Chilled coils sweat, and their couplings may leak. Below the coil of a server cabinet's rear door, this part gathers the water and leads it to a drain.

Datum: x from the cabinet's centreline, y from the frame's front face.
- It lies loose on a flat steel sill.
- Free floor: x from −160 to 260, y from 5 to 180. Free height: 60 mm. A hose entry takes the space to the left.
- The coil drips over x = −250 to 228 and y = 28 to 132. Its two hose couplings hang above the hose entry, at x = −225, y = 54 and 106. A loop of the leak sensor's cord lies round the hoses there.
- A drain tube, 12 mm outside, is welded in and passes through an 18 mm hole in the sill at x = 47, y = 92.
- A leak-sensing tape, 120 x 12 mm, is glued flat inside at x = −75, y = 92.
- Always damp; wiped out by hand.
- 1,000 a year.

A part that stays wet and holds a sensor should have no seams to leak and no coat to chip. I draw it in one piece from 1 mm stainless 304.

The outside is 410 x 130 mm, centred over the sill's drain hole. It then covers x = −158 to 252 and y = 27 to 157, so the whole depth of the coil drips into it. What falls left of −158 lands at the hose entry and is not caught. That is the water from the coil's left-hand 92 mm and from both couplings, so the tray does not gather a coupling's leak; the sensing cord round the hoses only reports it. This tray can't grow into the hose entry, so a second one, with its own drain, must be set in the floor below that entry. The hoses must dip into it and leave over its rim, so that water running down them drops off inside. The model still has only the first tray, without the second one or the hoses.

The rim is 25 mm high, which holds about 1.2 litres if the drain blocks. A bare 1 mm edge, as trimming leaves it, can cut the hand that wipes the tray, so the rim is deburred after trimming and rounded to 0.3 mm on both sides. The corners have a 25 mm radius, equal to the depth, so one draw is enough. A 6 mm radius round the floor helps the draw and wipes clean. The floor is flat for the sensing tape, with a single 12 mm hole in the middle for the drain tube.

CAD program (CadQuery, mm):

```python
"""Drip tray.

The origin is the middle of the underside, which lies at x = 47, y = 92 in the brief's datum.
"""

import cadquery as cq

TRAY = (410, 130, 25)
TRAY_T = 1
STUB = 12
RIM_R = 0.3  # on both sides of the trimmed edge, for the hand that wipes the tray


def tray_form(inset, height):
    """The tray's outside, or its inside at an inset of one thickness."""
    return (
        cq.Workplane("XY", origin=(0, 0, inset))
        .box(
            TRAY[0] - 2 * inset,
            TRAY[1] - 2 * inset,
            height - inset,
            centered=(True, True, False),
        )
        .edges("|Z")
        .fillet(25 - inset)
        .faces("<Z")
        .edges()
        .fillet(6 - inset)
    )


tray = (
    tray_form(0, TRAY[2])
    .cut(tray_form(TRAY_T, TRAY[2]))
    .faces(">Z")
    .edges()
    .fillet(RIM_R)
    .faces("<Z")
    .workplane(origin=(0, 0, 0))
    .hole(STUB)
)

result = tray
```
